Needed: 50,000 nuts a year to set and keep the closing pressure of cloth shears. The datum is the washer face under the nut.

- Bolt: M4 x 0.5 from 0.5 to 3.9 mm above the datum. Below the thread, a spigot 5.97 mm across stands 0.5 mm high.
- A disc spring, 12.5 x 6.2 x 0.35 mm and 0.8 mm high when free, lies round the spigot with its bore on the washer. It gives the wanted 140 N when squeezed to 0.46 mm. It may lie up to 0.15 mm off centre.
- Cloth can prise the blades apart: the joint must not lift by more than 0.05 mm.
- The washer is 14.5 mm across.
- A repair bench must be able to turn the nut, but cloth slides over it and must not snag. It may stand 5 mm high.
- Steam and damp hands. Thread locker is allowed.

A nut that pressed only on the spring would let cloth lift the blades. This one covers the spring in a recess 0.43 mm deep, and its rim stands just above the washer. Run down until the rim seats and eased by 20°, it rises 0.5 × 20 / 360 = 0.03 mm. The spring is then at 0.46 mm, and the joint can lift only that 0.03 mm. A drop of medium thread locker must hold the nut there, since about 15° more would bring the lift to 0.05 mm; a spanner can still break it loose. Wear under the washer adds to the lift: after 0.02 mm of it the nut must be set anew, though the spring still presses well.

The recess is 13.2 mm wide, 0.35 mm clear of the spring on each side, so the rim never lands on it. A 6.5 mm pocket in its floor clears the spigot.

Outside, the nut is 14.5 mm across, like the washer, and domed from 2 mm at the edge to 3.9 mm. Flats for a wrench would catch cloth, so two 1.6 mm holes, 9.5 mm apart, take a pin spanner.

Stainless 304 can be upset and coined from wire and resists the damp. Drilling, tapping and polishing follow.

The part in CadQuery (millimetres):

```python
"""Lock nut."""

import cadquery as cq
import math

HEAD_R = 0.4
KEYED_D = 14.5
DISC_OD = 12.5
DISC_SEATED = 0.46  # squeezed to this height it presses with 140 N, and with 125 N after 0.1 of wear
LIFT = 0.03  # under the nut's rim: it is run down until it seats, then eased by 20 degrees
NUT_D, NUT_RIM, NUT_H = KEYED_D, 2, 3.9  # low and round, so that cloth slides over it
NUT_RECESS, NUT_FLOOR = DISC_OD + 0.7, DISC_SEATED - LIFT  # the rim clears the spring wherever it lies on its spigot
POCKET_D, POCKET_FLOOR = 6.5, NUT_FLOOR + 0.7  # in the nut: it clears the spigot and the thread's run-out
PIN_D, PIN_SPAN, PIN_DEPTH = 1.6, 9.5, 1.8  # holes for a pin spanner
THREAD_D = 4
THREAD_SINK = 4.4


def nut_section():
    """Its rim stands on z = 0, round a recess that covers the cup spring."""
    rise = NUT_H - NUT_RIM
    dome_r = ((NUT_D / 2) ** 2 + rise ** 2) / (2 * rise)  # level at the axis
    mid_x = NUT_D / 4
    mid_z = NUT_H - dome_r + math.sqrt(dome_r ** 2 - mid_x ** 2)
    return (
        cq.Workplane("XZ")
        .polyline([(0, POCKET_FLOOR), (POCKET_D / 2, POCKET_FLOOR), (POCKET_D / 2, NUT_FLOOR),
                   (NUT_RECESS / 2, NUT_FLOOR), (NUT_RECESS / 2, 0), (NUT_D / 2, 0), (NUT_D / 2, NUT_RIM)])
        .threePointArc((mid_x, mid_z), (0, NUT_H))
        .close()
    )


nut = (
    nut_section()
    .revolve(360, (0, 0, 0), (0, 1, 0))
    .copyWorkplane(cq.Workplane("YX", origin=(0, 0, POCKET_FLOOR)))
    .cskHole(THREAD_D, THREAD_SINK, 90)
    .edges(cq.selectors.NearestToPointSelector((0, 0, NUT_RIM)))
    .fillet(HEAD_R)
    .copyWorkplane(cq.Workplane("XY", origin=(0, 0, NUT_H)))
    .rarray(PIN_SPAN, 1, 2, 1)
    .hole(PIN_D, PIN_DEPTH)
)

result = nut
```
